This saddle joins a covered slide's guides and nut to the payload; 800 a year, splashed.

Datum: its centre; x along travel, heights from the slide's underside.

- Guide blocks: centres x ±40, y ±55, tops 66, 44 wide; M5 threads on 36 x 32; grease ports x ±9.
- Nut housing: top 71; M6 threads x −36 and −8, y ±26; 6 mm pins x −22; grease port x −48, y 0.
- Payload plate: height 100; M8 on 130 x 183, 8 mm pins midway along.
- Sideways exit: between heights 62 and 81. Cover underside 88.5, sides to y ±76.5.
- Clears fixed parts 61 wide, 70 high.
- Buffers: feet x ±75, y ±51, height 76; M4 18 apart. End plates reach x ±93 at first touch.
- Flag: M3 at x 33 and 49, y −95, height 64.
- Loads: 120 kg; 530 N m tilting; 9 kN stop.
- Greased with payload on; nut's gun enters from −x, height 79.

Deck, arms and wings keep one section along the travel, so the carriage is extruded in 6063-T6. The block pads, nut seat and wing tops are then milled, because they locate other parts.

The arms are 14 thick and pass through the side gap with 2 mm below and 3 above. Tilting loads each payload bolt with 2,040 N, 17.5 mm outside the 12 mm root: about 23 MPa. The wings rise outside the cover to 100.

A tunnel 66 wide and 71 high clears the fixed parts. One row of blocks lies against a 2 mm shoulder, and the other has 0.3 mm of room so that the rails don't fight.

At 170 long, the carriage leaves its buffers 8 mm of crush. Recesses 10 deep hold their feet.

Grease channels run in from pockets in the wings' outer sides, clear of the payload plate. One more runs in from the −x end to the nut. One nut-housing pin has a round hole, the other a slot.

CAD program (build123d, mm):

```python
"""Carriage."""

import math
from build123d import *

HEIGHT = 100  # to the wings' tops
PITCH = {3: 0.5, 4: 0.7, 5: 0.8, 6: 1, 8: 1.25}
CORE = {3: 2.5, 4: 3.3, 5: 4.2, 6: 5, 8: 6.8}
CLEAR = {3: 3.4, 4: 4.5, 5: 5.5, 6: 6.6, 8: 9}
SINK_D = {4: 8, 5: 10, 6: 11, 8: 15}  # for cap heads, but M8 for a button head
SINK_H = {4: 4.4, 5: 5.5, 6: 6.5, 8: 5}
DRILL_PAST = 3  # pitches of core hole under a blind thread
DRILL_POINT = 0.3  # of a twist drill's diameter
LEAD_IN = 0.5  # chamfer of bores, spigots and dowel holes
EDGE = 0.3  # broken edges and the mouths of threads
DOWEL_D = 6
DOWEL_SLOT_L, DOWEL_SLOT_DEEP = 8, 8  # the second dowel of each pair lies in a slot, so that their distance may stray
LOCATOR_D, LOCATOR_DEEP = 8, 12  # H7 holes for the user's ISO 8734 dowels
SEAT_Z = 36  # rail seats
FLOAT = 0.3  # room at the second rail and its blocks, which are set by a gauge
POCKET_R = 6.5  # corners of milled pockets
RAIL_Y = 55
BLOCK_X = 40
BLOCK_W = 44
BLOCK_H = 30
BLOCK_GRID = (36, 32)
BLOCK_PORT = 31
BLOCKS = [(a * BLOCK_X, b * RAIL_Y) for b in (-1, 1) for a in (-1, 1)]
BLOCK_HOLES = [(a * BLOCK_GRID[0] / 2, b * BLOCK_GRID[1] / 2) for a in (-1, 1) for b in (-1, 1)]
BLOCK_SCREWS = sorted(((x + u, y + v) for x, y in BLOCKS for u, v in BLOCK_HOLES), key=lambda p: p[::-1])
CARRIAGE_L, CARRIAGE_W = 170, 200
WING_Y, WING_BEVEL = 81.5, 1.5  # the wings' inner faces
WING_ROW_Y, WING_PITCH = 91.5, 130
WING_THREADS = [(a * WING_PITCH / 2, b * WING_ROW_Y) for b in (-1, 1) for a in (-1, 1)]  # M8
WING_THREAD = 20
WING_LOCATORS = [(0, b * WING_ROW_Y) for b in (-1, 1)]
NECK_Z = (64, 78)  # between the base's wall and the cover's lip
PAD_Z = SEAT_Z + BLOCK_H
TUNNEL_Y, TUNNEL_Z = 33, 71  # clears the fixed bearing and the pulley
DECK_Y, DECK_Z = 67, 85
BLOCK_SCREW_Z = NECK_Z[1] - SINK_H[5]
RECESS_X, RECESS_R = CARRIAGE_L / 2 - 10, 4.5  # floors of the recesses in its ends
NUT_FLANGE_T = 10
NUT_X = -43  # the flange's seat, from the carriage's middle
HOUSING_L = 42
HOUSING_ROW_Y, HOUSING_PITCH = 26, 28
HOUSING_SCREWS = [((HOUSING_L + a * HOUSING_PITCH) / 2, b * HOUSING_ROW_Y) for b in (-1, 1) for a in (-1, 1)]
HOUSING_DOWELS = [(HOUSING_L / 2, b * HOUSING_ROW_Y) for b in (-1, 1)]
NIPPLE_THREAD, NIPPLE_L = 5.5, 10.5  # DIN 71412 A, M6
PORT_THREAD, RISER_D = NIPPLE_THREAD + 2, 3
NIPPLE_Y, NIPPLE_Z = CARRIAGE_W / 2 - NIPPLE_L, 72  # the blocks' nipples lie flush in the wings' outer sides
WING_POCKET_L, WING_POCKET_Z = 44, 82  # room for a 15 coupler on each
BLOCK_PORTS = [(x - math.copysign(BLOCK_PORT, x), y) for x, y in BLOCKS]
BLOCK_GALLERY = NIPPLE_Y - RAIL_Y + CORE[6] / 2
NUT_PORT_X, NUT_NIPPLE_Z, NIPPLE_RECESS_W = NUT_X - NUT_FLANGE_T / 2, 79, 24  # the nut's nipple looks at the far end plate
NUT_GALLERY = RECESS_X + NUT_PORT_X + CORE[6] / 2
BUFFER_PITCH = 18
BUFFER_RECESS_W = 47  # with room to bulge
BUFFERS = [(s * 51, 76) for s in (-1, 1)]  # y, z
BUFFER_SCREWS = [(y + s * BUFFER_PITCH / 2, z) for y, z in BUFFERS for s in (-1, 1)]
SHEET_THREAD = 8
FLAG_X = 41
FLAG_SCREW_Y = -95
FLAG_SCREWS = [(FLAG_X + s * 8, FLAG_SCREW_Y) for s in (-1, 1)]
DOWN = (Align.CENTER, Align.CENTER, Align.MAX)


def outline(corners):
    """A face through corners (u, v) or (u, v, radius)."""
    with BuildSketch() as face:
        Polygon(*[c[:2] for c in corners], align=None)
        for radius in sorted({c[2] for c in corners if len(c) > 2}):
            spots = [c[:2] for c in corners if c[2:] == (radius,)]
            fillet([v for v in face.vertices() if any(math.dist((v.X, v.Y), p) < 1e-6 for p in spots)], radius)
    return face.sketch


def flipped(corners):
    return [(-c[0], *c[1:]) for c in reversed(corners)]


def both_sides(half):
    return half + flipped(half)


def turned(corners):
    """A solid of revolution about z through corners (r, z)."""
    with BuildPart() as solid:
        with BuildSketch(Plane.XZ):
            Polygon(*corners, align=None)
        revolve(axis=Axis.Z)
    return solid.part


def bore(d, depth, mouth=LEAD_IN):
    return turned([(0, 0), (0, -depth), (d / 2, -depth), (d / 2, -mouth), (d / 2 + mouth, 0)])


def dowel_slot(turn=0):
    """As wide as a dowel, H7, with its lead-in; it points at the other dowel of the pair"""
    with BuildPart() as slot:
        with BuildSketch():
            SlotOverall(DOWEL_SLOT_L + 2 * LEAD_IN, DOWEL_D + 2 * LEAD_IN, rotation=turn)
        extrude(amount=-LEAD_IN, taper=45)
        extrude(slot.faces().sort_by(Axis.Z)[0], amount=DOWEL_SLOT_DEEP - LEAD_IN)
    return slot.part


def tapped(d, depth):
    """A blind thread with its chamfer and the core hole under it."""
    drilled = depth + DRILL_PAST * PITCH[d]
    return turned([(0, 0), (0, -drilled), (CORE[d] / 2, -drilled), (CORE[d] / 2, -depth), (d / 2, -depth), (d / 2, -EDGE), (d / 2 + EDGE, 0)])


def gallery(depth):
    """A nipple's M6 thread, whose core hole runs on as a grease way and ends in the drill's point."""
    r = CORE[6] / 2
    return turned([(0, 0), (0, -depth - DRILL_POINT * CORE[6]), (r, -depth), (r, -PORT_THREAD), (3, -PORT_THREAD), (3, -EDGE), (3 + EDGE, 0)])


def counterbore(d, depth, sink=None):
    sink = sink or SINK_H[d]
    return turned([(0, 0), (0, -depth), (CLEAR[d] / 2, -depth), (CLEAR[d] / 2, -sink), (SINK_D[d] / 2, -sink), (SINK_D[d] / 2, 0)])


def facing(way, *points):
    """Places at the points, with their z axis along way."""
    return [Plane(p, x_dir=(0, 1, 0) if way[0] else (1, 0, 0), z_dir=way).location for p in points]


def cut(shape, way, points):
    """Sinks a hole shape into the part being built, at points on a face that looks along way."""
    with Locations(*facing(way, *points)):
        add(shape, mode=Mode.SUBTRACT)


def end_edges(part):
    """The edges round both ends of an extrusion along x."""
    edges = part.edges().group_by(Axis.X)
    return edges[0] + edges[-1]


PX, NX, PY, NY, PZ, NZ = (1, 0, 0), (-1, 0, 0), (0, 1, 0), (0, -1, 0), (0, 0, 1), (0, 0, -1)


def carriage_section(stock=0):
    """The winged extrusion, with stock on the block pads, in the tunnel and on the wings' tops."""
    shoulder, (low, high) = RAIL_Y + BLOCK_W / 2 - stock, NECK_Z
    return both_sides([
        (TUNNEL_Y - stock, TUNNEL_Z - stock), (TUNNEL_Y - stock, PAD_Z - stock), (shoulder, PAD_Z - stock), (shoulder, low),
        (CARRIAGE_W / 2, low, 1), (CARRIAGE_W / 2, HEIGHT + stock), (WING_Y + WING_BEVEL + stock, HEIGHT + stock), (WING_Y, HEIGHT - WING_BEVEL),
        (WING_Y, high, 2), (DECK_Y + DECK_Z - high, high, 3), (DECK_Y, DECK_Z, 3),
    ])


def end_recesses():
    """Of the carriage: which end, y and width. Four take the buffers, and one the nut's nipple."""
    return [(s, y, BUFFER_RECESS_W) for s in (-1, 1) for y, _ in BUFFERS] + [(-1, 0, NIPPLE_RECESS_W)]


with BuildPart() as carriage:
    with BuildSketch(Plane.YZ):
        add(outline(carriage_section()))
    extrude(amount=CARRIAGE_L / 2, both=True)
    chamfer(carriage.edges().filter_by(Axis.X).group_by(Axis.Z)[-1].sort_by(Axis.Y)[::3], EDGE)  # the wings' outer edges
    chamfer(end_edges(carriage), EDGE)
    with Locations((0, RAIL_Y + FLOAT, PAD_Z)):  # room beside the second rail's blocks
        Box(CARRIAGE_L, BLOCK_W, BLOCK_H, align=DOWN, mode=Mode.SUBTRACT)
    with BuildSketch():  # recesses in the ends
        for end, y, width in end_recesses():
            with Locations((end * CARRIAGE_L / 2, y)):
                RectangleRounded(CARRIAGE_L - 2 * RECESS_X, width, RECESS_R)
    extrude(amount=DECK_Z, mode=Mode.SUBTRACT)
    with BuildSketch():  # pockets under the wings' tops for the nipples
        with GridLocations(1, CARRIAGE_W, 1, 2):
            RectangleRounded(WING_POCKET_L, 2 * NIPPLE_L, POCKET_R)
    extrude(amount=WING_POCKET_Z, mode=Mode.SUBTRACT)
    chamfer([e for e in carriage.edges(Select.NEW) if e.center().Z < NECK_Z[0] + EDGE or abs(e.center().Y) > CARRIAGE_W / 2 - EDGE], EDGE)
    cut(bore(CORE[8], HEIGHT - NECK_Z[0]), PZ, [(x, y, HEIGHT) for x, y in WING_THREADS])
    cut(bore(8, WING_THREAD), PZ, [(x, y, HEIGHT) for x, y in WING_THREADS])
    cut(bore(LOCATOR_D, LOCATOR_DEEP + 1), PZ, [(x, y, HEIGHT) for x, y in WING_LOCATORS])
    cut(counterbore(5, DECK_Z - PAD_Z, DECK_Z - BLOCK_SCREW_Z), PZ, [(x, y, DECK_Z) for x, y in BLOCK_SCREWS])
    cut(counterbore(6, DECK_Z - TUNNEL_Z), PZ, [(NUT_X + x, y, DECK_Z) for x, y in HOUSING_SCREWS])
    dowels = [(NUT_X + x, y, TUNNEL_Z) for x, y in HOUSING_DOWELS]
    cut(dowel_slot(90), NZ, dowels[1:])
    cut(bore(DOWEL_D, DECK_Z - TUNNEL_Z), NZ, dowels)  # H7
    for way in (PX, NX):
        cut(tapped(4, SHEET_THREAD), way, [(way[0] * RECESS_X, y, z) for y, z in BUFFER_SCREWS])
    cut(tapped(3, SHEET_THREAD), NZ, [(x, y, NECK_Z[0]) for x, y in FLAG_SCREWS])
    for x, y in BLOCK_PORTS:  # grease ways
        cut(gallery(BLOCK_GALLERY), PY if y > 0 else NY, [(x, math.copysign(NIPPLE_Y, y), NIPPLE_Z)])
    cut(gallery(NUT_GALLERY), NX, [(-RECESS_X, 0, NUT_NIPPLE_Z)])
    with Locations(*[(x, y, NIPPLE_Z) for x, y in BLOCK_PORTS], (NUT_PORT_X, 0, NUT_NIPPLE_Z)):
        Cylinder(RISER_D / 2, DECK_Z - PAD_Z, align=DOWN, mode=Mode.SUBTRACT)

result = carriage.part
```
